Background: a belt pulley and, at one end, its servo stand on a folded 6 mm steel bracket at each end of a printer's beam. A vertical foot is bolted to the beam. From its top a level shelf runs back, and an upright rises from the shelf's far edge. The corner under the shelf should be stiffened.

- Datum: the sharp inner corner between foot and shelf underside. The bend there has an inside radius of 6 mm.
- Below the bend the foot is flat for 74 mm. The shelf's underside is flat until 90 mm behind the corner, where the next bend begins.
- The bracket is 96 mm wide. Screw ends come through the foot 28 mm either side of its middle.
- About 30 N hangs up to 100 mm behind the foot, shaken by a carriage that reverses every few seconds.
- The bracket can be welded before it is painted.
- 200 a year.

The hanging weight bends this corner with only 3 N m, so the aim is stiffness rather than strength: the bend should not work like a hinge each time the carriage reverses. A flat triangular web, welded in the middle of the bracket, ties foot and shelf together. There it also stays clear of the screw ends.

It is laser-cut from 4 mm S235, the same steel as the bracket, so it welds and paints with it. One leg runs 45 mm down the foot. The other runs 88 mm along the shelf and stops 2 mm before the next bend, where it would no longer lie flat.

The inner corner is cut off by 7 mm each way to clear the bend's 6 mm radius. Both tips end in 6 mm blunt edges, because a sharp point would burn away in welding.

CAD program (build123d, mm):

```python
"""Bracket gusset. The sharp inner corner between foot and shelf lies at y = 24, z = 374; y runs back along the shelf, z up, and x = 0 is the bracket's middle."""

from build123d import *

PLATE = 4
HEAVY = 6
BEAM_D = 36
BRACKET_Y = 120
BRACKET_Z = 380


def outline(*corners):
    Polygon(*(corners if sum(a[0] * b[1] - a[1] * b[0] for a, b in zip(corners, corners[1:] + corners[:1])) > 0 else corners[::-1]), align=None)


y, z = BEAM_D / 2 + HEAVY, BRACKET_Z - HEAVY
with BuildPart() as gusset:
    with BuildSketch(Plane.YZ):
        outline((y, z - 45), (y + 6, z - 45), (BRACKET_Y - 8, z - 6), (BRACKET_Y - 8, z), (y + 7, z), (y, z - 7))
    extrude(amount=PLATE / 2, both=True)

result = gusset.part
```
